- A flexible slip joint between a flux hose and the nozzle of a welding torch.
- Datum: the shoulder of the nozzle's spigot. The spigot is 28 mm across and 18 mm long.
- The hose is 25 mm outside, on the same axis. With the torch upright its end stands 28 mm from the datum.
- The operator swings the flux hopper the same way as the torch, two thirds as far. Tilting the torch then draws the hose out by up to 14 mm, and it must still sit at least 30 mm deep.
- No clip: the operator pulls the joint apart by hand to clear a blockage.
- Dry, abrasive grains; heat from the torch.
- Yearly need: 300.

The joint must grip at one end and slide at the other, with one plain bore. At 26 mm it stretches by 2 mm over the spigot and stays there, while the 25 mm hose slides with 1 mm to spare.

The length follows from the movement: 28 mm to the hose's end and 44 mm over the hose make 72. Drawn out by 14 mm, the hose still sits 30 deep. That holds only while the hopper is swung along: if it is left where it is, a full tilt of 45° one way pulls the hose right out and spills the flux.

EPDM stands the torch's warmth better than natural rubber. The outside is 35 mm, so the wall is 4.5 mm, stiff enough to keep its shape where no hose supports it. It is cut square from hose by the metre, and a worn one is replaced in the same way.

The part in OpenSCAD (millimetres):

```openscad
// Flux sleeve. Stretched over the nozzle's spigot; the hose slides in it.

$fn = 96;

HOSE_D = 25;

bore = HOSE_D + 1;
outer = 35;
height = 72;
eps = 0.01;

difference() {
    cylinder(d = outer, h = height);
    translate([0, 0, -eps])
        cylinder(d = bore, h = height + 2 * eps);
}
```
